Where an aircraft's fuselage ends, a removable nose cap begins, and ballast is bolted on to balance each machine. One part must join these. Yearly need: 30.

Datum: x 0 at the fuselage's front edge, heights from the ground line.

- Behind x 0 it is bonded inside a 1.8 mm skin, whose left and right halves close round it; a wall 1.6 thick, the cap's, slides over it from ahead. Both surfaces are given.
- The cap's M3 screws enter from each side at x 18, height 254.
- Steel plates 78 x 24, up to 32 thick and 0.45 kg in all, sit on a face at x 28, centred at height 272, with M4 screws 34 to each side. Launch reaches 10 g: 44 N.
- A sloping hatch lies above; its plane falls 4 deg forward and crosses x 28 at height 303.
- An aerial lead 2.5 thick passes at height 288 on the centreline.

One end has to fit the fuselage and the other the cap, and both are curved. Sintered PA12 makes that stepped ring in one piece and takes heat-set inserts.

The ring reaches 13 mm into the fuselage, with 0.1 mm for glue, and 28 mm ahead of it. There it lies 0.25 mm inside the cap's wall, so the cap slides on by hand. The top is cut parallel to the hatch, about 2 mm under its plane.

A window 54 x 54 with 20 mm corners lets the lead through. It leaves about 15 mm at the sides, where the screws are. The ballast holes, 5 mm across and 11 deep, take M4 inserts 8 long with room for the screw's end. The cap's M3 inserts sit in 4 mm holes, square to the surface.

The flat front face seats the plates, and the launch presses them on it, so the 44 N don't pull at the inserts. Even if they did, 22 N on each would be little for an M4 insert in PA12.

CAD program (CadQuery, mm):

```python
"""Nose frame. x forward, z up from the ground line; the fuselage's front edge, the brief's x 0, is at x 1360 here."""

import math
import cadquery as cq

GLUE = 0.1  # bond line of filled epoxy; the thin skins are drawn onto their frames in a jig
PRINT_WALL = 1.6
POD_ROWS = [(75, 380, 274, 47), (150, 389, 260, 62), (230, 398, 247, 74), (310, 404, 236, 83), (440, 410, 222, 92), (600, 416, 209, 97), (760, 423, 201, 98),
            (900, 427, 197, 96), (1040, 420, 197, 89), (1140, 406, 201, 81), (1240, 384, 209, 69), (1330, 354, 220, 54), (1424, 312, 234, 33)]  # x, top, bottom, half width
NOSE_ROWS = [(1361, 338, 224, 47), (1392, 323, 227, 44), (1425, 315, 232, 42), (1480, 320, 247, 37), (1520, 321, 271, 29), (1548, 319, 295, 19), (1565, 315, 308, 6)]
FULLNESS, POD_DRAFT = 2.4, 2  # exponent of the sections; degrees
POD_WALL = 1.8
POD_FRONT = NOSE_ROWS[0][0] - 1
HATCH_REAR = 800
HATCH_SILL = 344
HATCH_SLOPE = 4
NOSE_SCREW = (1378, 254)
TRIM_Z = 272
TRIM_SCREW_Y = 34


def sin(degrees):
    return math.sin(math.radians(degrees))


def cos(degrees):
    return math.cos(math.radians(degrees))


def tan(degrees):
    return math.tan(math.radians(degrees))


def steps(a, b, count):
    return [a + (b - a) * k / count for k in range(count + 1)]


def fair_curve(rows):
    return cq.Edge.makeSpline([cq.Vector(*r[1:]) for r in rows], parameters=[r[0] for r in rows])


POD_CURVE = fair_curve(POD_ROWS)
NOSE_CURVE = fair_curve(NOSE_ROWS)


def hull_point(x, angle, inset=0, curve=POD_CURVE):
    """A point of the left side, angle degrees down from the crown and inset under the surface."""
    def surface(x, a):
        top, bottom, half = curve.positionAt(x, mode="parameter").toTuple()
        reach = (abs(cos(a)) ** FULLNESS + abs(sin(a)) ** FULLNESS) ** (-1 / FULLNESS)
        y = half * reach * sin(a)
        return cq.Vector(x, y, (top + bottom) / 2 + ((top - bottom) / 2 - y * tan(POD_DRAFT)) * reach * cos(a))
    p = surface(x, angle)
    if not inset:
        return p
    n = (surface(x + 0.5, angle) - surface(x - 0.5, angle)).cross(surface(x, min(angle + 0.1, 180)) - surface(x, max(angle - 0.1, 0))).normalized()
    if angle in (0, 180):
        return cq.Vector(x, 0, p.z - inset / n.z)
    return p - cq.Vector(0, n.y, n.z) * (inset / (1 - n.x ** 2))


def hull_line(x, inset, curve, side):
    spots = [hull_point(x, a, inset, curve) for a in steps(0, 180, 18)]
    return cq.Edge.makeSpline([cq.Vector(x, side * p.y, p.z) for p in spots], parameters=list(range(19)))


def hull(x0, x1, inset=0, curve=POD_CURVE, pitch=34):
    """The solid inside the surface, from x0 to x1."""
    sections = [
        cq.Wire.assembleEdges([hull_line(x, inset, curve, s) for s in (1, -1)])
        for x in steps(x0, x1, max(3, math.ceil((x1 - x0) / pitch)))
    ]
    return cq.Workplane(obj=cq.Solid.makeLoft(sections))


def solve(error, low, high):
    for _ in range(30):
        low, high = (low, (low + high) / 2) if error(low) * error((low + high) / 2) <= 0 else ((low + high) / 2, high)
    return low


def on_skin(x, z, curve=POD_CURVE):
    """A point on the left side's skin, and the direction pointing out there."""
    a = solve(lambda a: hull_point(x, a, 0, curve).z - z, 0, 180)
    along = hull_point(x + 0.5, a, 0, curve) - hull_point(x - 0.5, a, 0, curve)
    down = hull_point(x, a + 0.1, 0, curve) - hull_point(x, a - 0.1, 0, curve)
    return hull_point(x, a, 0, curve), along.cross(down).normalized()


def nose_body(x0, x1, inset):
    return hull(x0, x1, inset, NOSE_CURVE, 12)


def nose_deck(down, end):
    """All that lies higher than the depth down under the hatch's plane."""
    return (
        cq.Workplane("XY")
        .box(end - 500, 140, 80 + down, centered=(False, True, False))
        .translate((500, 0, -down))
        .rotate((0, 0, 0), (0, 1, 0), HATCH_SLOPE)
        .translate((HATCH_REAR, 0, HATCH_SILL))
    )


def make_nose_frame():
    start, inset = POD_FRONT - 13, PRINT_WALL + 0.25
    front = NOSE_SCREW[0] + 10

    opening = (
        cq.Workplane("YZ", origin=(start - 1, 0, 265))
        .rect(54, 54)
        .extrude(POD_FRONT + 40 - (start - 1))
        .edges("|X")
        .fillet(20)
    )

    spot, out = on_skin(*NOSE_SCREW, curve=NOSE_CURVE)
    nose_screw = cq.Workplane(obj=cq.Solid.makeCylinder(4 / 2, 16, spot, out * -1))

    trim_screws = (
        cq.Workplane("YZ", origin=(front, 0, TRIM_Z))
        .pushPoints([(TRIM_SCREW_Y, 0), (-TRIM_SCREW_Y, 0)])
        .circle(5 / 2)
        .extrude(-11)
    )

    return (
        hull(start, POD_FRONT + 0.3, POD_WALL + GLUE)
        .union(nose_body(POD_FRONT + 0.1, front, inset))
        .cut(nose_deck(inset + 0.3, 700))
        .cut(opening)
        .cut(nose_screw)
        .cut(nose_screw.mirror("XZ"))
        .cut(trim_screws)
    )


result = make_nose_frame()
```
